- Two in each air gripper, 3,000 a year; each turns one finger through 93°.
- Datum: the middle of the shaft, distances along its axis to both sides.
- Rack: module 0.8, 20°, pitch line 8 mm from the axis, teeth 5.9 mm wide at that line.
- Ball bearings: 10 mm bore, from 10 to 15 mm, outer rings pressed into the body. They must not be clamped against each other.
- Way in: along the axis, through a 17.9 mm hole, with the far bearing already fitted.
- Finger arms: 10 H7 bores from 15 to 22.5 mm, each with a 3 × 3 × 6 key to DIN 6885. Nothing may stand out beyond 22.5 mm.
- Timing: with the keys pointing up and the rack beside the shaft, a rack tooth stands level with the axis. Both arms must lie alike.
- Torque: up to 2.75 N m, half to each end.

An 8 mm pitch radius at module 0.8 means 20 teeth, 17.6 mm over the tips, which pass the 17.9 mm hole. I cut teeth and shaft from one piece of C45, turned, hobbed, hardened and ground, so no joint can slip between them.

The teeth are 10 mm wide, and 0.8 mm chamfers at their ends lead them into the hole and the rack. Collars of 12 mm stop 0.1 mm short of each bearing: they locate the shaft on the way in, but never squeeze the balls. The journals are 9.99 mm and slide in the inner rings.

The keyways are milled first, and the teeth are hobbed from them with a gap on their centre line. With 20 teeth there is then a gap every 18°, so also at 90°, towards the rack on either side. Each keyway flank is held to 0.012 mm.

The teeth carry the most: 2.75 N m at 8 mm is 344 N, and with a Lewis factor of 0.32 for 20 teeth that bends a root with 344 / (5.9 × 0.8 × 0.32) = 228 MPa. C45, quenched and tempered, yields at about 430 MPa in this size, 1.9 times as much, so they hold. 1.4 N m at a keyway, taken as a round bar of 10 − 1.8 = 8.2 mm, gives only 13 MPa. Centre holes in both ends carry the shaft for grinding.

The model, in build123d:

```python
"""Pinion shaft. Its axis is Z, with the origin in the middle; the keyways face +Y, which is up when the keys point up."""

import math
from build123d import *

DRILL_POINT = 140
LEAD_IN = 0.3  # chamfer on seats, shaft ends and spigots
MODULE = 0.8
TEETH = 20
PRESSURE_ANGLE = 20
BACKLASH = 0.04  # off each tooth, on pinion and rack
GEAR_WIDTH = 10
TOOTH_CHAMFER = 0.8  # leads the pinion's teeth into its room and into the rack
PITCH_R = MODULE * TEETH / 2
TIP_R = PITCH_R + MODULE
ROOT_R = PITCH_R - 1.25 * MODULE
TOOTH_PITCH = math.pi * MODULE
HEAD_D = 30
SHAFT = 10
BEARING_W = 5
BEARING_Y = HEAD_D / 2 - BEARING_W
FINGER_W = 45
SHAFT_END_D = SHAFT - 0.02
JOURNAL_D = SHAFT - 0.01  # g6, for the bearings
COLLAR_D, COLLAR_Y = 12, BEARING_Y - 0.1  # stops the shaft, and is too short to be clamped between the bearings
RELIEF_D, RELIEF_W = 9.6, 0.9
KEY, KEY_L = 3, 6
KEY_FLOOR = SHAFT / 2 - 1.8
CENTRE_D, CENTRE_PILOT_D, CENTRE_DEPTH, CENTRE_ANGLE = 3.15, 1.5, 3, 60
DOWN = (Align.CENTER, Align.CENTER, Align.MAX)


def point(d, angle=DRILL_POINT):
    """Length of a drill's point, or of a cone that is d across."""
    return d / 2 / math.tan(math.radians(angle / 2))


def countersink(d, angle=90):
    """Cuts a cone down from each current location; blind_hole below works the same way."""
    Cone(0, d / 2, point(d, angle), align=DOWN, mode=Mode.SUBTRACT)


def blind_hole(d, depth):
    Cylinder(d / 2, depth, align=DOWN, mode=Mode.SUBTRACT)
    with Locations((0, 0, -depth)):
        countersink(d, DRILL_POINT)


def ring_groove(inner_d, outer_d, z, width):
    with BuildSketch(Plane.XZ) as section:
        with Locations((inner_d / 2, z)):
            Rectangle((outer_d - inner_d) / 2, width, align=Align.MIN)
    revolve(section.sketch, Axis.Z, mode=Mode.SUBTRACT)


def turned(outline, mode=Mode.ADD):
    """Revolves an outline of (diameter, z) points, closed along the axis."""
    with BuildSketch(Plane.XZ) as section:
        Polygon((0, outline[0][1]), *[(d / 2, z) for d, z in outline], (0, outline[-1][1]), align=None)
    revolve(section.sketch, Axis.Z, mode=mode)


def rims(part, d, *heights):
    """The round edges of one diameter at these heights."""
    return [e for e in part.edges().filter_by(GeomType.CIRCLE)
            if abs(2 * e.radius - d) < 1e-4 and any(abs(e.arc_center.Z - z) < 1e-4 for z in heights)]


def gear_outline():
    """Involute teeth, with a gap on each axis."""
    base = PITCH_R * math.cos(math.radians(PRESSURE_ANGLE))
    involute = lambda r: math.sqrt((r / base) ** 2 - 1) - math.acos(base / r)
    half_tooth = lambda r: (TOOTH_PITCH / 2 - BACKLASH) / (2 * PITCH_R) + involute(PITCH_R) - involute(max(r, base))
    at = lambda r, side: (r * math.cos(half_tooth(r)), side * r * math.sin(half_tooth(r)))
    flank = [base + (TIP_R - base) * share for share in (0, 0.1, 0.3, 0.6, 1)]
    with BuildSketch() as tooth:
        with BuildLine():
            for side in (-1, 1):
                Polyline((0, 0), at(base, side))
                Spline(*[at(r, side) for r in flank])
            ThreePointArc(at(TIP_R, -1), (TIP_R, 0), at(TIP_R, 1))
        make_face()
    with BuildSketch() as gear:
        Circle(ROOT_R)
        with PolarLocations(0, TEETH, start_angle=180 / TEETH):
            add(tooth.sketch)
    return gear.sketch


end = FINGER_W / 2
with BuildPart() as pinion:
    extrude(gear_outline(), GEAR_WIDTH / 2, both=True)
    flat_d, land = 2 * (TIP_R - TOOTH_CHAMFER), GEAR_WIDTH / 2
    turned([(flat_d, -land), (flat_d + 2 * land, 0), (flat_d, land)], Mode.INTERSECT)
    Cylinder(COLLAR_D / 2, 2 * COLLAR_Y)
    Cylinder(JOURNAL_D / 2, HEAD_D)
    Cylinder(SHAFT_END_D / 2, FINGER_W)
    chamfer(rims(pinion, SHAFT_END_D, -end, end), LEAD_IN)
    for z in (COLLAR_Y, -COLLAR_Y - RELIEF_W):
        ring_groove(RELIEF_D, SHAFT + 1, z, RELIEF_W)

    # Open keyways, timed to a tooth gap
    with BuildSketch(Plane.XZ.offset(-KEY_FLOOR)):
        with Locations((0, -end), (0, end)):
            SlotCenterToCenter(2 * KEY_L, KEY, rotation=90)
    extrude(amount=-KEY, mode=Mode.SUBTRACT)

    with Locations(Plane.XY.offset(end), Plane.XY.reverse().offset(end)):
        countersink(CENTRE_D, CENTRE_ANGLE)
        blind_hole(CENTRE_PILOT_D, CENTRE_DEPTH)

result = pinion.part
```
